The skids of a 40 kg delivery drone are carbon tubes, which would chip on concrete and slide on a wet roof. Each skid end needs a soft foot.

- The tube is 25 mm in outside diameter and open at its end.
- Measured from that end, 140 mm of tube is free before the next fitting.
- The unloaded foot keeps the tube's underside at least 8 mm off the ground.
- It may stand out past the tube's end by 20 mm at most.
- A firm landing puts 245 N on one foot.
- The machine is pushed about on its skids, so the nose of the foot mustn't catch on edges.
- Worn feet are cut off and replaced. It lives outdoors, and we need 320 a year.

I make the foot a thick sleeve of firm EPDM sponge, which stands up to weather and grips wet concrete. It is 44 mm across on a 25.1 mm bore, so 9.5 mm of foam lies under the tube.

It covers 118 mm of tube. A 245 N landing spread over 25 x 118 mm is 0.08 MPa, a mild load for a firm sponge. It stops 22 mm short of the next fitting, which leaves room for a knife when a worn one comes off.

The outer end is closed, 12 mm thick, so it takes knocks and keeps water out of the tube. Its edge is rounded to 14 mm to ride over mats and other low edges. A full kerb stands higher than the whole foot, so the machine is lifted over it. The inner edge has a radius of 5.

It is pressed in a mould that parts along its length, round a core pin that draws out of the open end. Adhesive holds it on the tube.

The part in FreeCAD (millimetres):

```python
"""Foot."""

import FreeCAD as App
import Part
from FreeCAD import Vector

LEG_D = 25
FOOT_D, FOOT_L, FOOT_END = 44, 130, 12
DOWN = Vector(0, 0, -1)


def rim(shape, z):
    """The edges that lie level at height z."""
    return [e for e in shape.Edges
            if abs(e.BoundBox.ZMin - z) < 1e-3 and abs(e.BoundBox.ZMax - z) < 1e-3]


foot = Part.makeCylinder(FOOT_D / 2, FOOT_L, Vector(0, 0, FOOT_END - FOOT_L))
foot = foot.makeFillet(14, rim(foot, FOOT_END))
foot = foot.makeFillet(5, rim(foot, FOOT_END - FOOT_L))
foot = foot.cut(Part.makeCylinder((LEG_D + 0.1) / 2, FOOT_L, Vector(0, 0, 0), DOWN))

result = foot
Part.show(result)
```
